A cinema camera is screwed to this plate, which then slides fore and aft in a gimbal's dovetail way until the camera balances. One goes under the camera and one on top.

- Way: 26 mm wide at its foot, 60° flanks, lips 4 mm high.
- Camera screws: one 3/8-16 and one 1/4-20, on the centreline, 20 to 74 mm apart depending on the camera. Heads are 13 mm across and 2.5 mm high, threads 7.5 mm long. They must stand 4.5 mm out of the plate and stay clear of the way's floor.
- A sprung pin in the lower way, nose 5 mm in diameter, stands 2 mm above the floor, 7.5 mm beside the centreline. With the way unclamped it must let the plate slide about 50 mm and no further. It has to yield by itself when the plate is pushed in.
- Load: 6.8 kg in any attitude.
- 600 a year.

Screw length and projection fix the section: 7.5 − 4.5 leaves 3 mm of plate under each head. With heads sunk 5 mm, the plate is 8 mm thick and the heads stay 2.5 mm above the way's floor.

Two slots, 9.8 mm wide, let either screw sit 10 to 37 mm from the middle, which covers 20 to 74 mm. That takes most of the 100 mm length.

The dovetail is 4.5 mm high, so the way's 4 mm lips clear the flange above by 0.5 mm and press on the flanks alone. The sharp foot edges are cut back 0.3 mm.

For the pin, a lane 5.4 mm wide and 2.3 mm deep is closed at both ends, 50.5 mm between its end centres. It leaves about 1.5 mm of metal to the flank. A 30° ramp at each end of the plate pushes the pin down on entry, after which it springs up into the lane.

Nothing keeps the plate from being screwed to the camera back to front. With a lane on one side only, the pin then finds none and stays pressed down, and the unclamped plate can slide right out with the camera. So the plate has a second lane of the same width and depth, the first turned half round: 7.5 mm to the other side of the centreline, with its end centres at y = −9.5 and 41 mm. Either way round, the pin stops the plate at the same places.

All of this is milled from 6061 bar.

CAD program (build123d, mm):

```python
"""Camera plate."""

import math
from build123d import *

DOVETAIL_W = 26
DOVETAIL_H = 4.5
DOVETAIL_ANGLE = 60
CAMERA_PLATE_L = 100
CAMERA_PLATE_T = 8
RAMP_ANGLE = 30
CAMERA_SCREW_SEAT = 5
CAMERA_SCREW_HEAD = 13
PLATE_SLOT, PLATE_SLOT_W = (10, 37), 9.8  # each takes either screw, 20 to 74 apart
LANE_X, LANE_Y, LANE_W, LANE_DEEP = -7.5, (-41, 9.5), 5.4, 2.3  # closed at both ends: the safety pin lets the plate slide 50 and no further
SIDES = (-1, 1)
FLANK = 1 / math.tan(math.radians(DOVETAIL_ANGLE))


def outline(*corners):
    """A polygon; a third number rounds that corner."""
    face = Face(Wire.make_polygon([c[:2] for c in corners]))
    for x, y, r in (c for c in corners if len(c) == 3):
        face = face.fillet_2d(r, [face.vertices().sort_by_distance((x, y, 0))[0]])
    return face if face.normal_at().Z > 0 else -face


def both_sides(*half):
    """Corners at +x, then their mirror images."""
    return [*half, *[(-c[0], *c[1:]) for c in reversed(half) if c[0]]]


RAMP_L = LANE_DEEP / math.tan(math.radians(RAMP_ANGLE))

edge, end = DOVETAIL_W / 2, CAMERA_PLATE_L / 2
with BuildPart() as plate:  # slides along y; z = 0 lies on the way's floor
    with BuildSketch(Plane.XZ):
        add(outline(*both_sides((edge - 0.3, 0), (edge - 0.3, 0.3 / FLANK), (edge - DOVETAIL_H * FLANK, DOVETAIL_H), (edge - 0.3, DOVETAIL_H), (edge - 0.3, CAMERA_PLATE_T))))
    extrude(amount=end, both=True)
    with BuildSketch(Plane.YZ):  # ramps, which lead it into the ways and over the safety pin
        for s in SIDES:
            add(outline((s * (end - RAMP_L), 0), (s * end, 0), (s * end, LANE_DEEP)))
    extrude(amount=edge, both=True, mode=Mode.SUBTRACT)
    for width, depth in ((PLATE_SLOT_W, CAMERA_PLATE_T), (CAMERA_SCREW_HEAD + 0.6, CAMERA_SCREW_SEAT)):
        with BuildSketch():
            for s in SIDES:
                SlotCenterPoint((0, s * sum(PLATE_SLOT) / 2), (0, s * PLATE_SLOT[1]), width)
        extrude(amount=depth, mode=Mode.SUBTRACT)
    with BuildSketch():
        for s in SIDES:  # one lane is the other turned half round, so that the pin finds one even if the plate is screwed on back to front
            SlotCenterPoint((s * LANE_X, s * sum(LANE_Y) / 2), (s * LANE_X, s * LANE_Y[1]), LANE_W)
    extrude(amount=LANE_DEEP, mode=Mode.SUBTRACT)

result = plate.part
```
